Front and rear of a robot car's box are closed by the same panel, 4,000 a year, which also takes pupils' own sensors on 3 mm screws. It slides lengthwise over two channel rails, 140 mm apart outside and 35.66 mm high; measured from the car's middle, their flanges end at 85.5 mm and their webs, tapering at 24° to a height of 22.7 mm, at 95.6 mm. M3 threads in the flanges wait at 81.8 mm, 63.3 mm to each side, above and below. The deck and floor end at 78 mm, and a floor tongue 19.7 mm wide reaches to 80.4 mm to set the panel's position. The tyres reach 104.5 mm and should meet a flat wall first, but a chair leg can pass between them and strike the panel with at least 0.34 J.

To wrap the rails from above and below, the panel is one strip of 1.52 mm 5052-H32 with four bends: 58° from the face to each bevel, then 32° to each flange. It is pierced by laser, folded with the outer bends first, and anodised.

Outside it is 140 x 39 mm. The inner height of 35.96 mm gives 0.3 mm of play over the rails, until the screws draw the flanges down. Its face lies at 97.5 mm, 7 mm behind the tyres. Bevels and flanges stiffen the face against a chair leg; whether it dents is to be tested.

A notch 20 mm wide and 2 mm deep in the lower flange meets the floor's tongue. The four 3.4 mm screw holes are drilled after folding, in a jig, because four bends add up their errors.

For sensors there are seven 3.2 mm holes in the upper flange, nine in the upper bevel and two in the face, besides three groups of 2.4 mm holes round larger ones. An M3 screw is up to 2.98 mm thick, so a 3 mm hole would leave it only 0.02 mm, less than the 0.1 mm by which laser-cut holes commonly vary, and some screws would stick. These 18 holes of 3.2 mm leave it 0.22 mm; the fit after anodising is still to be tested. Six of the 2.4 mm holes end 1.5 mm from the face's bends, and the flange's seven end 2.2 mm from theirs. Less than two sheet thicknesses, 3 mm, lets folding pull a hole oval, so these thirteen are drilled after folding, like the screw holes.

CAD program (CadQuery, mm):

```python
"""End panel. Outer face on z = 0, its top toward +y, flanges toward +z."""

import math
import cadquery as cq

SHEET = 1.52  # all plates
BEND_R = SHEET  # inside radius of every bend
BOX_L, BOX_W, BOX_H = 195, 140, 39
BEVEL_RUN, BEVEL_ANGLE = 11, 32
BEVEL_RISE = BEVEL_RUN * math.tan(math.radians(BEVEL_ANGLE))
FACE_H = BOX_H - 2 * BEVEL_RISE
PLATE_L, SEAM = 156, 0.4  # deck and floor, and their gap to the end panels
PANEL_DEPTH = (BOX_L - PLATE_L) / 2 - SEAM
TONGUE_W = 20
NOTCH_DEPTH = 2
M3_LOOSE = 3.4
SCREW_X, PANEL_SCREW_Y = 63.3, 81.8
SPARE_D, SMALL_D = 3.2, 2.4  # the spare holes clear the sensors' M3 screws
FLANGE_HOLES, FLANGE_PITCH = 7, 18
BEVEL_HOLES, BEVEL_PITCH = 9, 15
GROUP_X, GROUP_R, CENTRE_D, OUTER_D, BETWEEN_X = 45, 8.2, 8, 5.2, 18.5

FLANGE_HOLE_DEPTH = BOX_L / 2 - PANEL_SCREW_Y
BEVEL = cq.Plane(
    origin=(0, (FACE_H + BEVEL_RISE) / 2, BEVEL_RUN / 2),
    xDir=(1, 0, 0),
    normal=(0, -BEVEL_RUN, BEVEL_RISE),
)


def panel_face_holes():
    holes = (
        cq.Workplane("XY")
        .circle(CENTRE_D / 2)
        .polarArray(GROUP_R, 0, 360, 8)
        .circle(SMALL_D / 2)
        .rarray(2 * BETWEEN_X, 1, 2, 1)
        .circle(SPARE_D / 2)
        .extrude(SHEET)
    )
    for x in (-GROUP_X, GROUP_X):
        group = (
            cq.Workplane("XY", origin=(x, 0, 0))
            .circle(OUTER_D / 2)
            .polarArray(GROUP_R, 0, 360, 4)
            .circle(SMALL_D / 2)
            .extrude(SHEET)
        )
        holes = holes.union(group)
    return holes


half = [(FACE_H / 2, 0), (BOX_H / 2, BEVEL_RUN), (BOX_H / 2, PANEL_DEPTH)]
panel = (
    cq.Workplane("YZ")
    .polyline([(-y, z) for y, z in reversed(half)] + half)
    .close()
    .extrude(BOX_W / 2, both=True)
    .edges("|X and (not >Z)")
    .fillet(BEND_R + SHEET)
    .faces(">Z or <X or >X")
    .shell(-SHEET)
)
panel = panel.cut(panel_face_holes())

bevel_holes = (
    cq.Workplane(BEVEL)
    .rarray(BEVEL_PITCH, 1, BEVEL_HOLES, 1)
    .circle(SPARE_D / 2)
    .extrude(SHEET)
)
flange_holes = (
    cq.Workplane("XZ", origin=(0, 0, FLANGE_HOLE_DEPTH))
    .rarray(FLANGE_PITCH, 1, FLANGE_HOLES, 1)
    .circle(SPARE_D / 2)
    .extrude(-BOX_H)
)
screw_holes = (
    cq.Workplane("XZ", origin=(0, 0, FLANGE_HOLE_DEPTH))
    .rarray(2 * SCREW_X, 1, 2, 1)
    .circle(M3_LOOSE / 2)
    .extrude(BOX_H, both=True)
)
notch = (
    cq.Workplane("XZ", origin=(0, 0, PANEL_DEPTH))
    .rect(TONGUE_W, 2 * NOTCH_DEPTH)  # in the lower flange, for the floor's tongue
    .extrude(BOX_H)
)

result = panel.cut(bevel_holes).cut(flange_holes).cut(screw_holes).cut(notch)
```
